Each of a bait boat's two floats carries a 2.6 kg battery near its bow. The battery needs a base that it can be strapped to. The datum is the battery's middle, on the float's floor.

- Battery: 65 mm wide and 150 mm long, seated in a foam cradle of 82 x 172 mm that needs a flat support.
- Strap: 25 x 1.2 mm, round battery and base, 35 mm aft of the middle. It is threaded before the base is fixed and must stay free to move.
- Floor: plastic. Its flat part is 86 mm wide at the middle and narrows to 68 mm at 104 mm forward. Rounded edges of 5.5 mm radius lead up to the walls, which stand 86 mm apart at 87 mm forward.
- The boat may be stowed on end or upside down, so 26 N act in any direction.
- Some bilge water and battery fumes.
- 600 a year.

The cradle is wider than the floor's flat part at the front, and the strap has to pass underneath. Both call for a raised table on narrower feet. I bend it from 1.5 mm aluminium as a hat section, laser-cut flat, in an alloy that stands bilge water bare.

The top stands 14 mm above the floor, which is clear of the rounded edges and leaves 12.5 mm for the strap. It is 82 mm wide under the cradle, with corners rounded 8 mm where the float narrows. Legs and feet are only 60 mm wide, so the forward foot lies flat on a floor 68 mm wide. The feet point outward at both ends, 208 mm overall, and are bonded down.

Two slots, 3 x 31 mm, stand 66.2 mm apart at 35 mm aft. The strap drops through them close against the battery's sides.

The top spans 178 mm between the legs. With the boat upside down, the battery's 26 N act at its middle, 35 mm forward of the strap. Its aft edge then bears on the top, 40 mm behind the strap, which pulls with 26 x 75 / 40 = 49 N. Each leg still takes half the weight, 13 N, and the forward one is 124 mm from the strap: 13 x 124 = 1610 N mm, or 57 MPa beside the slots. The sheet, 5052-H32, bears 160 MPa before it yields.

CAD program (CadQuery, mm):

```python
"""Battery tray. The origin is the middle of its top face, 14 mm above the float's floor; y runs aft and z up."""

import cadquery as cq

BATTERY = (65, 150, 95)
TRAY_T, TRAY_WIDTH, TRAY_LEG, TRAY_TOP, TRAY_FOOT, TRAY_HEIGHT = 1.5, 82, 60, 180, 14, 14
STRAP_WIDTH, STRAP_T, STRAP_Y = 25, 1.2, 35  # the strap lies aft of the battery's middle

STRAP_SLOT = (3, STRAP_WIDTH + 3)
STRAP_X = (BATTERY[0] + STRAP_T) / 2

leg = TRAY_TOP / 2
toe = TRAY_TOP / 2 + TRAY_FOOT
section = [
    (-toe, TRAY_T - TRAY_HEIGHT),
    (-leg, TRAY_T - TRAY_HEIGHT),
    (-leg, 0),
    (leg, 0),
    (leg, TRAY_T - TRAY_HEIGHT),
    (toe, TRAY_T - TRAY_HEIGHT),
    (toe, -TRAY_HEIGHT),
    (leg - TRAY_T, -TRAY_HEIGHT),
    (leg - TRAY_T, -TRAY_T),
    (TRAY_T - leg, -TRAY_T),
    (TRAY_T - leg, -TRAY_HEIGHT),
    (-toe, -TRAY_HEIGHT),
]

# the bent sheet: the insides of the bends, then their outsides
tray = (
    cq.Workplane("YZ")
    .polyline(section)
    .close()
    .extrude(TRAY_LEG / 2, both=True)
    .edges("|X and (not (<Z or >Z or <Y or >Y))")
    .fillet(TRAY_T)
    .edges("|X and (<Z or >Z) and (not (<Y or >Y))")
    .fillet(2 * TRAY_T)
)

plate = (
    cq.Workplane("XY")
    .rect(TRAY_WIDTH, TRAY_TOP - 4 * TRAY_T)
    .extrude(-TRAY_T)
    .edges("|Z")
    .fillet(8)
)

strap_slots = (
    cq.Workplane("XY")
    .pushPoints([(-STRAP_X, STRAP_Y), (STRAP_X, STRAP_Y)])
    .slot2D(STRAP_SLOT[1] + STRAP_SLOT[0], STRAP_SLOT[0], 90)
    .extrude(-TRAY_T)
)

result = tray.union(plate).cut(strap_slots)
```
